- Job: carry the liquid from the floor of a 10 litre cleaning tank to an outlet fitting at the rear of the cabinet.
- Datum: centre of the drain hole, on the floor's wet face.
- Inlet: a 16.25 mm hole through the 3.4 mm floor, with the pipe's end flush with the wet face.
- Outlet: a socket 16.25 mm in diameter and 6 mm deep, its axis level and 60 mm below the datum. Its mouth is 51.8 mm to the rear.
- Floor and fitting are 304 stainless. Both joints are permanent and must not leak.
- Ten litres must drain within 3 minutes by gravity. The narrowest bore downstream is 12 mm.
- The fitting is clamped to the cabinet, which takes the valve and hose loads.
- Piezo tiles under the floor begin 17.5 mm in front of the hole's axis.
- Deionised water or mild alkaline cleaner, up to 80 °C.
- Yearly need: 300.

Two sockets at right angles, 60 mm apart in height, can be joined by one bent tube. That needs no elbow and no weld between the ends. I use 304 stainless, like the floor and fitting it is welded to.

The tube is 16 mm outside with a 1.5 mm wall. Its 13 mm bore is wider than the 12 mm downstream, so the pipe is not the restriction; a 2.5 mm wall would leave 11 mm. Ten litres in 3 minutes is 0.056 l/s, or 0.42 m/s in this bore. That takes 9 mm of head before losses, and the pipe alone falls 60 mm.

The bend has a centreline radius of 32 mm, twice the diameter. It leaves straight ends of 28 mm at the floor and 25.8 mm at the fitting, so both enter their holes round. A 48 mm radius would leave 9.8 mm at the fitting, 6 mm of it inside the socket, with little left to clamp or weld.

CAD program (OpenSCAD, mm):

```openscad
// Drain pipe.

$fn = 192;

DEPTH = 430;
HEIGHT = 325;
SKIN = 1.2;
INNER_L = DEPTH - 2 * SKIN;
TANK_H = 150;
FLOOR_Z = HEIGHT - TANK_H;
PIPE_D = 16;
PIPE_WALL = 1.5;
PIPE_BEND = 32;
PIPE_LEG = 28;
DRAIN_Y = 148;
DRAIN_Z = FLOOR_Z - PIPE_LEG - PIPE_BEND;
NIPPLE_COLLAR = 14;
NIPPLE_SOCKET = 6;
PIPE_BORE = PIPE_D - 2 * PIPE_WALL;
PIPE_REACH = INNER_L / 2 - NIPPLE_COLLAR + NIPPLE_SOCKET - DRAIN_Y;

eps = 0.01;

// Solid rod along the pipe's path, lengthened by extra at both ends
module run(d, extra = 0) {
    // leg down from the tank floor
    translate([0, 0, -PIPE_LEG - eps])
        cylinder(d = d, h = PIPE_LEG + eps + extra);

    // bend
    translate([0, PIPE_BEND, DRAIN_Z - FLOOR_Z + PIPE_BEND])
        rotate([90, 0, 90])
            rotate(180)
                rotate_extrude(angle = 90)
                    translate([PIPE_BEND, 0])
                        circle(d = d);

    // leg out to the nipple
    translate([0, PIPE_BEND - eps, DRAIN_Z - FLOOR_Z])
        rotate([-90, 0, 0])
            cylinder(d = d, h = PIPE_REACH - PIPE_BEND + eps + extra);
}

module pipe() {
    difference() {
        run(PIPE_D);
        run(PIPE_BORE, extra = 1);
    }
}

pipe();
```
